At the tip of a robot's wrist a reducer drives the tool flange. We need the part that closes the wrist round that flange and clamps the reducer to the wrist body.

From the body's front face, z = 0: the reducer has a rim 78 mm across and 8 thick with six 4.5 mm holes on a 71 mm circle, over M4 threads 13 mm deep in the body. Its case continues at 62 mm to z = 16, and its output at 42 mm to z = 19. The tool flange then offers a 40 mm seal track from z = 19 to 31, where its 63 mm rim begins. The lip seal is 40 x 52 x 7. The body is 84 mm across, and behind the rim an O-ring seals the reducer's case in it.

The wrist must reach IP67. Peak loads are 73 N m of twist and 137 N m of tilt. 500 a year.

This is a stepped ring, so I turn it from 6061-T6 and drill it on the mill. Outside it carries on the body's 84 mm and steps to 82 at the front.

The rear recess fits over the reducer's 78 mm rim but is only 7.5 mm deep. The cap therefore bears on the rim, and a 0.5 mm gap to the body is left for liquid gasket. That alone doesn't reach IP67, because water can pass under the screw heads and down their holes to the rim's front face. From there it would cross the bare joint into the wrist, so that face is bedded in a thin film of liquid gasket too, with an unbroken ring round each hole. The screws squeeze the film out until cap and rim touch, so it takes no room in the model. The next bore, 63 mm, clears the case. A 46 mm opening clears the output, and in front of it the lip seal sits in a 52 mm seat, 7 mm deep. The cap ends 2 mm short of the tool flange's rim.

Six M4 x 30 screws go through cap and rim into the body, with 10 mm of aluminium under their sunk heads. At about 6 kN each and 0.15 friction they hold 190 N m of twist. The tilt adds at most 1.3 kN to one screw.

The part in build123d (millimetres):

```python
"""Wrist cap. z = 0 is its rear face, which lies 0.5 in front of the body's front face."""

import math
from collections import namedtuple
from build123d import *

MIDDLE = (0, 0)
STOCK = 3
LEAD_IN = 0.5
PITCH = {3: 0.5, 4: 0.7, 5: 0.8, 6: 1, 8: 1.25, 10: 1.5, 12: 1.75, 16: 2}
CLEAR = {3: 3.4, 4: 4.5, 5: 5.5, 6: 6.6, 8: 9, 10: 11, 16: 18}
Faced = namedtuple("Faced", "low high top floor")
Bored = namedtuple("Bored", "d spots top floor cored fit", defaults=(0, False))  # a fit has a lead-in and is bored to H7
BackFaced = namedtuple("BackFaced", "d level past")  # a face about the middle that looks away from its side; it ends at d, and is reached through a bore or round a rim of diameter past
Drilled = namedtuple("Drilled", "d spots top floor")
Reamed = namedtuple("Reamed", "d spots top floor")
Tapped = namedtuple("Tapped", "m spots top floor pitch", defaults=(None,))
Turned = namedtuple("Turned", "outside inside mouths nose", defaults=((), (0, 0), (LEAD_IN, LEAD_IN)))
BACK_FACE_T = 6


def polar(r, angle, about=MIDDLE):
    return about[0] + r * math.cos(math.radians(angle)), about[1] + r * math.sin(math.radians(angle))


def circle_of(count, pcd, first=0, about=MIDDLE):
    return [polar(pcd / 2, first + 360 * k / count, about) for k in range(count)]


Reducer = namedtuple("Reducer", "case flange case_m case_spots out_d out_z out_m out_spots")
J6_UNIT = Reducer([(62, -24, 0), (78, 0, 8), (62, 8, 16)], 1, 4, circle_of(6, 71), 42, 19, 5, circle_of(6, 22))
NOSE_R = 42
WRIST_SEAL = (40, 52, 7)
# Liquid gasket, which isn't drawn, goes on the rear face and on the recess's floor at z = 7.5, round every screw hole
WRIST_CAP = Turned([(2 * NOSE_R, 21), (2 * NOSE_R - 2, 28.5)], [(J6_UNIT.case[1][0], 7.5), (J6_UNIT.case[2][0] + 1, 16.5), (46, 21.5), (WRIST_SEAL[1], 28.5)])
WRIST_CAP_CUTS = {"+Z": [Bored(8, J6_UNIT.case_spots, 28.5, 17.5), Drilled(CLEAR[4], J6_UNIT.case_spots, 17.5, 7.5)]}


def way(side):
    return Vector(*[float(side[0] + "1") * (side[1] == axis) for axis in "XYZ"])


def point(side, spot, level):
    across = list(spot)
    across.insert("XYZ".index(side[1]), level)
    return Vector(*across)


def seat(side, spot, level):
    """The place on a side, with its z pointing out of that side."""
    return Plane(point(side, spot, level), x_dir=(0, 1, 0) if side[1] == "X" else (1, 0, 0), z_dir=way(side)).location


def rod(d, side, spot, start, end, end_d=None):
    """A cylinder or cone between two levels."""
    a, b = point(side, spot, start), point(side, spot, end)
    plane = Plane(a, z_dir=b - a)
    return Solid.make_cylinder(d / 2, (b - a).length, plane) if end_d is None else Solid.make_cone(d / 2, end_d / 2, (b - a).length, plane)


def block(xs, ys, zs):
    return Solid.make_box(*(abs(b - a) for a, b in (xs, ys, zs)), Plane((min(xs), min(ys), min(zs))))


def outline(corners):
    """A face in XY from corners (x, y) or (x, y, radius)."""
    face = Face(Wire.make_polygon([c[:2] for c in corners]))
    for x, y, r in [c for c in corners if len(c) == 3]:
        face = face.fillet_2d(r, [face.vertices().sort_by_distance((x, y, 0))[0]])
    return face


def spun(corners):
    """Corners (r, z) or (r, z, radius) revolved about Z."""
    return Solid.revolve(Plane.XZ * outline(corners), 360, Axis.Z)


def pitch_of(cut):
    return cut.pitch or PITCH[cut.m]


def drill_of(cut):
    """Diameter and full depth of the hole that is drilled for a tap or a reamer."""
    depth = abs(cut.top - cut.floor)
    return (cut.m - pitch_of(cut), depth + 2 * pitch_of(cut)) if isinstance(cut, Tapped) else (cut.d - 0.15, depth + 1)


def cutter(cut):
    """What one hole takes away, with its mouth at z = 0."""
    r, depth = cut[0] / 2, abs(cut.top - cut.floor)
    mouth = [(r + LEAD_IN, 0), (r, -LEAD_IN)] if isinstance(cut, Bored) and cut.fit else [(r, 0)]
    end = [(0, -depth)]
    if isinstance(cut, (Tapped, Reamed)):
        d, deep = drill_of(cut)
        depth = deep if isinstance(cut, Reamed) else depth
        end = [*dict.fromkeys([(d / 2, -depth), (d / 2, -deep)]), (0, -deep - d / 2 * math.tan(math.radians(20)))]
    return spun([(0, 0), *mouth, (r, -depth), *end])


def machine(cuts):
    """Cuts the listed features from the part that is being built."""
    for side, features in cuts.items():
        for cut in features:
            if isinstance(cut, Faced):
                add(block(*zip(point(side, cut.low, cut.floor), point(side, cut.high, cut.top))), mode=Mode.SUBTRACT)
            elif isinstance(cut, BackFaced):
                disc, rim = (rod(d, side, MIDDLE, cut.level, cut.level - float(side[0] + "1") * BACK_FACE_T) for d in (cut.d, cut.past + 2 * STOCK))
                add(disc if cut.d > cut.past else rim.cut(disc), mode=Mode.SUBTRACT)
            else:
                with Locations(*[seat(side, spot, cut.top) for spot in cut.spots]):
                    add(cutter(cut), mode=Mode.SUBTRACT)


def stepped(steps, inward):
    """Corners (r, z) of a stepped outside or bore, with a lead-in on each edge that stands out."""
    sign, corners, start = -1 if inward else 1, [], 0
    for k, (d, end) in enumerate(steps):
        r = d / 2
        proud = [d > 0 and (not 0 <= j < len(steps) or sign * (d - steps[j][0]) > 2 * LEAD_IN) for j in (k - 1, k + 1)]
        corners += [(r - sign * LEAD_IN, start), (r, start + LEAD_IN)] if proud[0] else [(r, start)]
        corners += [(r, end - LEAD_IN), (r - sign * LEAD_IN, end)] if proud[1] else [(r, end)]
        start = end
    return corners


def profiles(shape):
    """Corners of the outside and of the bore; a rounded mouth is (r, z, radius)."""
    length = shape.outside[-1][1]
    outside, inside = stepped(shape.outside, False), stepped(shape.inside or [(0, length)], True)
    r, (radial, axial) = shape.outside[-1][0] / 2, shape.nose
    outside[-2:] = [(r, length - axial), (r - radial, length)]
    if shape.mouths[0]:
        inside[:2] = [(shape.inside[0][0] / 2, 0, shape.mouths[0])]
    if shape.mouths[1]:
        inside[-2:] = [(shape.inside[-1][0] / 2, length, shape.mouths[1])]
    return outside, inside


def turn(shape):
    outside, inside = profiles(shape)
    revolve(Plane.XZ * outline(outside + inside[::-1]), Axis.Z)


shape = WRIST_CAP
cuts = WRIST_CAP_CUTS

with BuildPart() as p:
    turn(shape)
    machine(cuts or {})

result = p.part
```
